Our robot's throwing head is a ball of 195 mm diameter with a flat face. Your piece is the front half of its shell.

Datum: the ball's centre, z forward. At z = 0 you meet the rear half. It has a rebate 2.2 mm deep, from 94.5 to 96.3 mm radius, and four screw posts that end at z = 9, at 87 mm radius, at 40° and every 90°; their screws come from behind. A cable grommet for a 13.5 mm hole sits across the joint at -74°, half in each shell.

The face is a separate disc of 67.8 mm radius with flats at y = ±65.8 and a 2.4 mm notch in each. Its front lies at z = 61.5. Its four bosses end at z = 52.2, at 57 mm radius, at 45° and every 90°; they are screwed from inside. Behind each flat the disc carries a light, whose lens reaches y = ±65.1 at z = 54. Motors and wheels inside stay within 84 mm of the centre. Returned balls will hit the shell. 4,000 a year.

ABS takes the blows of returned balls and moulds with a good surface, so the shell is an injection moulding with a 2.5 mm wall. It is cut flat at z = 61.7, a hair proud of the disc, whose edge is thus protected.

The disc sits in a recess with a collar about 2 mm thick, 0.15 mm larger than the disc all round at its floor and, with the draft, about 0.26 mm at the disc's edge. Small keys enter the notches, so the disc fits square. The keys run down to the floor, past the lights' lenses, which reach y = ±65.1 at z = 54. With only the recess's 0.15 mm of play at the notch's end, they would end at ±64.99 there and overlap the lenses by 0.1 mm. So each key is 0.3 mm shorter: it ends at ±65.29, 0.19 mm clear of the lens, and still enters its notch by over 0.4 mm. At the recess's floor, z = 50, only four tabs stand inward. They are 2.2 mm thick, meet the disc's bosses and take the screws from inside; the rest stays open for what the disc carries.

At the joint a thin lip, 2 mm long, enters the rebate with some 0.4 mm of play. It covers the joint and lets no step between the halves grow past that; the 2.9 mm screws, in 3.2 mm holes in the rear posts, hold them to some 0.15 mm. Four slender bosses run back to z = 9 and meet the rear posts. Their pilot holes take the screws, so no screw shows from the front. The cable's hole is cut half into the edge.

CAD program (FreeCAD, mm):

```python
"""Head front."""

import math
import FreeCAD as App
import Part
from FreeCAD import Vector

WALL = 2.5
THICK = 3
FINE = 0.6
PILOT = 2.3
CLEAR = 3.2
GROMMET_HOLE = 13.5
HEAD_R = 97.5
HEAD_FRONT = 61.7
FACE_R = 67.8
FACE_FLAT = 65.8
GROMMET_ANGLE = -74
FLOOR_Z = 50
SHELL_BOSS = (9, 32)  # top and floor of the front shell's bosses
FACE_SCREWS = [(57, a) for a in range(45, 360, 90)]
SHELL_SCREWS = [(87, a) for a in range(40, 360, 90)]
ORIGIN, Y, Z = Vector(0, 0, 0), Vector(0, 1, 0), Vector(0, 0, 1)


def tan(angle):
    return math.tan(math.radians(angle))


def polar(r, angle):
    return r * math.cos(math.radians(angle)), r * math.sin(math.radians(angle))


def round_about(spots):
    return [polar(*spot) for spot in spots]


def rectangle(x0, x1, y0, y1, z):
    return Part.makePolygon([Vector(x0, y0, z), Vector(x1, y0, z), Vector(x1, y1, z), Vector(x0, y1, z), Vector(x0, y0, z)])


def stadium(length, width, at, angle, z):
    r = width / 2
    x = length / 2 - r
    edges = [
        Part.LineSegment(Vector(-x, -r, 0), Vector(x, -r, 0)).toShape(),
        Part.Arc(Vector(x, -r, 0), Vector(x + r, 0, 0), Vector(x, r, 0)).toShape(),
        Part.LineSegment(Vector(x, r, 0), Vector(-x, r, 0)).toShape(),
        Part.Arc(Vector(-x, r, 0), Vector(-x - r, 0, 0), Vector(-x, -r, 0)).toShape(),
    ]
    face = Part.Face(Part.Wire(edges))
    return face.rotated(ORIGIN, Z, angle).translated(Vector(*at, z))


def peg(at, d, root, tip, draft=0):
    """A pin of diameter d at its tip, thicker by the draft toward its root."""
    length = abs(tip - root)
    base = Vector(*at, root)
    way = Vector(0, 0, tip - root)
    if draft:
        return Part.makeCone(d / 2 + length * tan(draft), d / 2, length, base, way)
    return Part.makeCylinder(d / 2, length, base, way)


def pegs(spots, d, root, tip, draft=0):
    return [peg(at, d, root, tip, draft) for at in spots]


def pilots(spots, mouth, floor, d=PILOT):
    """Cored holes for tapping screws, narrowing from their mouth by the draft."""
    return pegs(spots, d + 0.05 - 2 * abs(floor - mouth) * tan(FINE), mouth, floor, FINE)


def head_body(wall, top):
    """The front half of the ball, cut off flat at the top."""
    r = HEAD_R - wall
    return Part.makeSphere(r, ORIGIN, Z, 0, math.degrees(math.asin(top / r)), 360)


def head_cable_hole():
    hole = Part.makeCylinder(GROMMET_HOLE / 2, 9, Vector(0, 0, HEAD_R - 8))
    return hole.rotated(ORIGIN, Y, 90).rotated(ORIGIN, Z, GROMMET_ANGLE)


def face_prism(by, end, keys=True):
    """Round, with a flat and a key at each light; it widens from the floor by the draft."""
    height = end - FLOOR_Z
    grow = height * tan(FINE)
    r = FACE_R + by
    flat = FACE_FLAT + by
    # The cone's seam is turned to the flat, which cuts it away
    cone = Part.makeCone(r, r + grow, height, Vector(0, 0, FLOOR_Z)).rotated(ORIGIN, Z, 90)
    slab = Part.makeLoft([
        rectangle(-100, 100, -flat, flat, FLOOR_Z),
        rectangle(-100, 100, -flat - grow, flat + grow, end),
    ], True, True)
    prism = cone.common(slab)
    if keys:
        x = (2.4 - 2 * by) / 2
        y = FACE_FLAT + 1 - (4 - 6 * by) / 2  # more play at the key's end, which passes the light's lens
        key = Part.makeLoft([
            rectangle(-x, x, y, FACE_FLAT + 3, FLOOR_Z),
            rectangle(-x + grow, x - grow, y + grow, FACE_FLAT + 3, end),
        ], True, True)
        prism = prism.cut([key, key.rotated(ORIGIN, Z, 180)])
    return prism


def face_recess():
    return face_prism(0.15, HEAD_FRONT + 1)


def make_head_front():
    screws = round_about(SHELL_SCREWS)
    collar = face_prism(2.2, HEAD_FRONT, keys=False)
    shell = head_body(0, HEAD_FRONT)
    shell = shell.cut(head_body(WALL, HEAD_FRONT - WALL).cut(collar))

    # Four tabs for the face, the bosses and the lip
    tabs = [stadium(30, 12, polar(r + 9, a), a, FLOOR_Z).extrude(Vector(0, 0, 2.2)) for r, a in FACE_SCREWS]
    shell = shell.cut(face_recess().cut(tabs))
    shell = shell.cut(pegs(round_about(FACE_SCREWS), CLEAR, FLOOR_Z, FLOOR_Z + THICK))

    ball = Part.makeSphere(HEAD_R - 1, ORIGIN, Z, 0, 90, 360)
    bosses = [boss.common(ball) for boss in pegs(screws, 5.8, 50, SHELL_BOSS[0], FINE)]
    shell = shell.multiFuse(bosses).removeSplitter()
    shell = shell.cut(pilots(screws, *SHELL_BOSS))

    corners = [(HEAD_R - WALL, 0), (HEAD_R - WALL, -2), (HEAD_R - 1.6, -2), (HEAD_R - 1.55, 0)]
    profile = Part.makePolygon([Vector(r, 0, z) for r, z in corners + corners[:1]])
    lip = Part.Face(profile).revolve(ORIGIN, Z, 360)
    shell = shell.fuse(lip).removeSplitter()
    return shell.cut(head_cable_hole()).removeSplitter()


result = make_head_front()
Part.show(result)
```
